The uppermost section of a telescopic tripod leg guides the next section over 42 mm of travel and must keep it from falling out. Measured from its top end, a knuckle with an 8.87 mm spigot fills the first 6 mm; the sliding section is a tube of 8.5 mm, topped by a piston head 8.79 mm across and 8 mm long, whose groove floor of 7.25 mm holds an O-ring of 1 mm cord that needs a 20% squeeze. The leg stands indoors and sees about 2 N along it and 160 N mm of bending at the top; the yearly need is three.

I start from drawn brass tube, 9.5 mm outside with a 0.6 mm wall, which needs reaming, cutting to length and black paint.

The O-ring sets the main bore: 7.25 + 2 x 0.8 = 8.85 mm. The last 10 mm stay narrower, at 8.6 mm. This lip guides the 8.5 mm tube with 0.1 mm of play and catches the 8.79 mm piston by about 0.1 mm a side. That is enough for a gentle pull, not for a yank.

The length adds up from the top: 6 mm of spigot, 8 mm of piston, 42 mm of travel and 10 mm of lip make 66 mm. The remaining wall is 0.325 mm, and 160 N mm bends it with only about 8 MPa. A cone at the upper mouth, 0.15 mm a side and 0.6 mm long, leads the piston in. For the ring it is 0.05 mm a side too small: on its groove the ring measures 7.25 + 2 x 1 = 9.25 mm, the mouth only 9.15 mm, and a sharp edge there could nick the rubber. So the mouth's inner edge is rounded by 0.1 mm, which opens it to 9.31 mm. Of the 0.175 mm of wall there, about 0.1 mm stays flat under the knuckle.

CAD program (CadQuery, mm):

```python
"""Top tube."""

import cadquery as cq

top_d = 9.5
mid_d = 8.5
top_len = 66
top_bore = 8.85
top_lip = 10
lip_play = 0.1
flare, flare_len = 0.15, 0.6  # a cone in the tube's upper mouth, for piston and ring
mouth_round = 0.1  # on the cone's upper edge, which the ring meets as it goes in


def tube_outline(d, length, bore, lip, lip_bore):
    return [
        (d / 2, 0),
        (d / 2, -length),
        (lip_bore / 2, -length),
        (lip_bore / 2, lip - length),
        (bore / 2, lip - length),
        (bore / 2, -flare_len),
        (bore / 2 + flare, 0),
    ]


result = (
    cq.Workplane("XZ")
    .polyline(tube_outline(top_d, top_len, top_bore, top_lip, mid_d + lip_play))
    .close()
    .revolve(360, (0, 0, 0), (0, 1, 0))
    .faces(">Z")
    .edges(cq.selectors.RadiusNthSelector(0))
    .fillet(mouth_round)
)
```
